This shield closes the rear of a small motor. From the tube's end face, rearward positive, it meets these parts:
the tube, bored 41.4 mm for 4.5 mm, with a notch for a 2 mm pin at −1.5; a floating ball bearing, 13 x 5 mm, starting at 10.2, with 1 mm of washers behind it and about 30 N of side load; and two M3 bolts on a 34 mm circle, their small countersunk heads of 5 mm flush at 12. A plastic brush plate rests at 10.2. Its two opposite ears, 13.8 mm wide at the tube, reach out to 21.6 mm radius and back to 11.7, and the shield must hold them from turning. Seen from behind, the bolts lie 50 degrees clockwise from the ears. Two 1.8 mm leads leave through a rubber grommet, a quarter turn from the ears; the tube's notch lies 25 degrees clockwise from the grommet, again seen from behind. Dust should stay out. 20,000 a year.

Slots, a notch and a bearing boss in one thin shell suit die casting, here in A380. The spigot and the bearing seat are then turned in one clamping, so the rotor runs true to the tube.

The ears sit in two slots, 14 mm wide at the tube, which leave 0.1 mm a side. Their flanks lean 3 degrees, as do those of the grommet's notch. The two halves of the die can then shut along them, and the tool needs no slides.

The end wall is 1.8 mm thick, too thin for a 5 mm bearing, so a boss of 17 mm stands 6 mm out behind it. The seat is 6 mm deep: the bearing plus its washers, which push it forward. The bolts' heads are countersunk into the end face. Round the leads' way out a pad 11 mm wide gives the grommet more wall to sit in.

The part in build123d (millimetres):

```python
"""Rear shield."""

import math
from build123d import *

SINK_D = 5.4
STOCK = 0.3  # left on cast faces that are machined
ROOT_R = 0.5  # in the inner corner between wall and floor
M3_CLEAR = 3.4
LEAD_IN = 0.3
SLIP = 0.02
SHIELD_D = 44.5
TUBE_D = 45
BAND_L, STEP_D, REAR_L = 7, 42, 12  # the rear shield's two steps
EAR_W = 14
BRUSH_ANGLE = 50  # from a through bolt round to a brush and its ear
BOLT_PCD = 34  # of the through bolts
REGISTER_D = 41.4
BEARING_W = 5
REAR_BEARING_D = 13
REAR_HUB_D = 17
SPIGOT_BORE = 37.4
REAR_SPIGOT_L, REAR_WALL, REAR_BOSS_L, SLOT_FLOOR = 4, 1.8, 6, 16.5
AL_OUTER_DRAFT = 2
AL_INNER_DRAFT = 2.5
SHUT_DRAFT = 3  # on the flanks of slots, notch and ears, along which the halves of their dies shut
PAD_W, PAD_R, NOTCH_W, NOTCH_L = 11, 23.4, 7, 4.5  # way out for the leads
CLOCK_PIN_D = 2
CLOCK_PIN_L = 4
CLOCK_PIN_AT = 1.5
CLOCK_ANGLE = -65
WAVE_ID = 10
WAVE_T = 0.2
WAVE_H = 0.8
SINK_DEPTH = (SINK_D - M3_CLEAR) / 2
SPIGOT_D = REGISTER_D - 2 * SLIP
REAR_FLOOR = REAR_L - REAR_WALL
REAR_BORE_END = REAR_FLOOR + BEARING_W + WAVE_T + WAVE_H
DOWN = (Align.CENTER, Align.CENTER, Align.MAX)


def slope(angle):
    return math.tan(math.radians(angle))


def half_section(*corners):
    """A turned outline from (diameter, z) or (diameter, z, radius) corners, to be revolved about z."""
    with BuildSketch(Plane.XZ) as section:
        with BuildLine():
            Polyline([(d / 2, z) for d, z, *_ in corners], close=True)
        make_face()
        for d, z, radius in (corner for corner in corners if len(corner) == 3):
            fillet(section.vertices().sort_by_distance((d / 2, z))[0], radius)
    return section.sketch


def taper_pin(d, start, end, angle):
    """A boss or cored hole along z: d across at start, narrowing toward end."""
    with BuildPart() as pin:
        revolve(half_section((0, start), (d, start), (d - 2 * abs(end - start) * slope(angle), end), (0, end)), Axis.Z)
    return pin.part


def bore_tool(d, start, end, lead_in=LEAD_IN):
    """A flat-ended bore along z, with a chamfer at its mouth."""
    way = math.copysign(1, end - start)
    with BuildPart() as tool:
        revolve(half_section((0, start - way), (d + 2 * lead_in, start - way), (d + 2 * lead_in, start), (d, start + way * lead_in), (d, end), (0, end)), Axis.Z)
    return tool.part


def sink_tool(depth, under=0):
    """Clearance hole and countersink for an M3 screw whose head lies so far under z = 0."""
    with BuildPart() as tool:
        revolve(half_section((0, 0), (SINK_D + 2 * under, 0), (M3_CLEAR, -SINK_DEPTH - under), (0, -SINK_DEPTH - under)), Axis.Z)
        Cylinder(M3_CLEAR / 2, depth, align=DOWN)
    return tool.part


def clock_pin_place(z):
    """A clocking pin's inner end, so far along the motor's axis, with its own z pointing outward."""
    return Rot(0, 0, CLOCK_ANGLE) * Location((TUBE_D / 2 - 0.1 - CLOCK_PIN_L, 0, z), (0, 90, 0))


REAR_PIN = Rot(0, 0, -BRUSH_ANGLE) * clock_pin_place(-CLOCK_PIN_AT)


def rear_shield_outside():
    """The rear shield's skin, from the tube's end back; the brushes lie on x, the leads leave at -y."""
    outer = 2 * slope(AL_OUTER_DRAFT)
    with BuildPart() as skin:
        revolve(half_section((0, -STOCK), (SHIELD_D, -STOCK), (SHIELD_D - outer * BAND_L, BAND_L), (STEP_D, BAND_L), (STEP_D - outer * (REAR_L - BAND_L), REAR_L),
                             (REAR_HUB_D, REAR_L), (REAR_HUB_D - outer * REAR_BOSS_L, REAR_L + REAR_BOSS_L), (0, REAR_L + REAR_BOSS_L)), Axis.Z)
        fillet(skin.edges().filter_by(GeomType.CIRCLE).filter_by_position(Axis.Z, BAND_L - 0.1, BAND_L + 0.1), 0.4)
        fillet(skin.edges().filter_by(GeomType.CIRCLE).filter_by_position(Axis.Z, REAR_L - 0.1, REAR_L + REAR_BOSS_L + 0.1), 0.8)
        with BuildSketch(Plane.XY.offset(-STOCK)) as pad:  # pad round the leads' way out
            with Locations((0, -SLOT_FLOOR)):
                Rectangle(PAD_W, PAD_R, align=(Align.CENTER, Align.MAX))
            Circle(PAD_R, mode=Mode.INTERSECT)
            fillet(pad.vertices().group_by(Axis.Y)[0], 0.8)
        extrude(amount=BAND_L + STOCK + 0.5, taper=AL_OUTER_DRAFT)
    return skin.part


def rear_shield_gaps():
    """The slots and the notch, as blocks that run on outward through the shield's skin."""
    front, lean = -REAR_SPIGOT_L, 2 * slope(SHUT_DRAFT)
    with BuildPart() as gaps:
        with BuildSketch(Plane.XY.offset(front)):  # slots for the brush plate's ears
            with GridLocations(2 * SLOT_FLOOR + EAR_W, 0, 2, 1):
                Rectangle(EAR_W + lean * (REAR_FLOOR - front), EAR_W + lean * REAR_SPIGOT_L)
        extrude(amount=REAR_L - front, taper=SHUT_DRAFT)
        with BuildSketch(Plane.XY.offset(front)):  # notch for the grommet
            with Locations((0, -STEP_D / 2)):
                Rectangle(NOTCH_W + lean * (NOTCH_L - front), PAD_W)
        extrude(amount=NOTCH_L - front, taper=SHUT_DRAFT)
    return gaps.part


def rear_shield_casting():
    outer, inner = 2 * slope(AL_OUTER_DRAFT), 2 * slope(AL_INNER_DRAFT)
    spigot_d, seat_d, front = SPIGOT_D + 2 * STOCK, REAR_BEARING_D - 2 * STOCK, -REAR_SPIGOT_L
    with BuildPart() as casting:
        add(rear_shield_outside())
        add(taper_pin(spigot_d + outer * REAR_SPIGOT_L, -STOCK, front, AL_OUTER_DRAFT))
        revolve(half_section((0, front), (SPIGOT_BORE, front), (SPIGOT_BORE - inner * (REAR_FLOOR - front), REAR_FLOOR, ROOT_R), (seat_d, REAR_FLOOR),
                             (seat_d - inner * (REAR_BORE_END - REAR_FLOOR), REAR_BORE_END - STOCK),
                             (WAVE_ID, REAR_BORE_END - STOCK), (WAVE_ID - 1, REAR_BORE_END + 0.2), (0, REAR_BORE_END + 0.2)), Axis.Z, mode=Mode.SUBTRACT)
        add(rear_shield_gaps(), mode=Mode.SUBTRACT)
        with PolarLocations(BOLT_PCD / 2, 2, start_angle=-BRUSH_ANGLE):  # cored ways of the through bolts
            add(taper_pin(M3_CLEAR + 2 * (REAR_L - SINK_DEPTH - front) * slope(1), front, REAR_L - SINK_DEPTH, 1), mode=Mode.SUBTRACT)
            with Locations((0, 0, REAR_L)):
                add(sink_tool(SINK_DEPTH), mode=Mode.SUBTRACT)
    return casting.part


front = -REAR_SPIGOT_L
with BuildPart() as shield:
    add(rear_shield_casting())
    revolve(half_section((SPIGOT_D, 0), (2 * PAD_R + 1, 0), (2 * PAD_R + 1, front), (SPIGOT_D - 2 * LEAD_IN, front), (SPIGOT_D, front + LEAD_IN)), Axis.Z, mode=Mode.SUBTRACT)
    add(bore_tool(REAR_BEARING_D, REAR_FLOOR, REAR_BORE_END), mode=Mode.SUBTRACT)
    with Locations(REAR_PIN):
        Cylinder(CLOCK_PIN_D / 2, 2 * CLOCK_PIN_L, mode=Mode.SUBTRACT)

result = shield.part
```
